A prosthetic thumb is swivelled by hand and held by friction. Four disc springs, 8 mm across, press on its aluminium barrel with 770 N, and one screw sets them. If the barrel turned the springs, it would slowly undo the screw. Design what goes between barrel and springs.

Datum: the swivel axis; angles are counted from the direction straight away from the mounting plate. The barrel's face has a radius of 4 mm, and the screw is 4 mm in diameter. The fixed bracket surrounds the barrel with a hollow of 4.2 mm radius, which runs out into two straight flanks. These are parallel to the directions -70° and +38°, each 4.2 mm from the axis on the outer side, and 4.2 mm long.

The barrel's face should give about 0.5 N·m of steady friction, without grease. 200 a year.

The part has to rub on one side and stand still, so it is a friction washer that keys into the bracket. The ring is 8 mm across with a 4.3 mm bore. At 770 N, a mean radius of 3.2 mm and a friction of 0.2 it gives the 0.5 N·m.

Two horns grow out of the ring and fill the corners along the bracket's flanks, with 0.2 mm of room. Each stops the washer one way, after about 3°. The flank then pushes back with some 150 N, close to the horn's tip, so I make the washer 0.76 mm thick to give the edge some area. The horns' corners are rounded to 0.5 mm.

Phosphor bronze slides evenly on aluminium without grease and doesn't rust. The outline is flat and odd, and only 200 are needed, so it is laser-cut from sheet; a stamping tool wouldn't pay.

CAD program (CadQuery, mm):

```python
"""Keyed washer. It can't turn with the thumb, so the swivel's friction doesn't undo the screw."""

import math
import cadquery as cq

SWIVEL_RANGE = (-70, 38)
BARREL_R = 4
SWIVEL_D = 4
KEYED_T = 0.76


def sin(a):
    return math.sin(math.radians(a))


def cos(a):
    return math.cos(math.radians(a))


def polar(r, a):
    return (r * cos(a), r * sin(a))


def keyed_washer():
    """The friction washer with two horns, which lie against the flanks of the bracket's saddle."""
    low, high = SWIVEL_RANGE
    corner_r = BARREL_R * math.sqrt(2)
    return (
        cq.Workplane("XY")
        .moveTo(*polar(BARREL_R, low))
        .threePointArc(polar(BARREL_R, (low + high) / 2), polar(BARREL_R, high))
        .lineTo(*polar(corner_r, high + 45))
        .lineTo(*polar(BARREL_R, high + 90))
        .threePointArc(polar(BARREL_R, (low + high) / 2 + 180), polar(BARREL_R, low - 90))
        .lineTo(*polar(corner_r, low - 45))
        .close()
        .extrude(KEYED_T)
        .edges("|Z")
        .edges(">Y or <Y")
        .fillet(0.5)
        .faces(">Z")
        .workplane(origin=(0, 0, 0))
        .hole(SWIVEL_D + 0.3)
    )


result = keyed_washer()
```
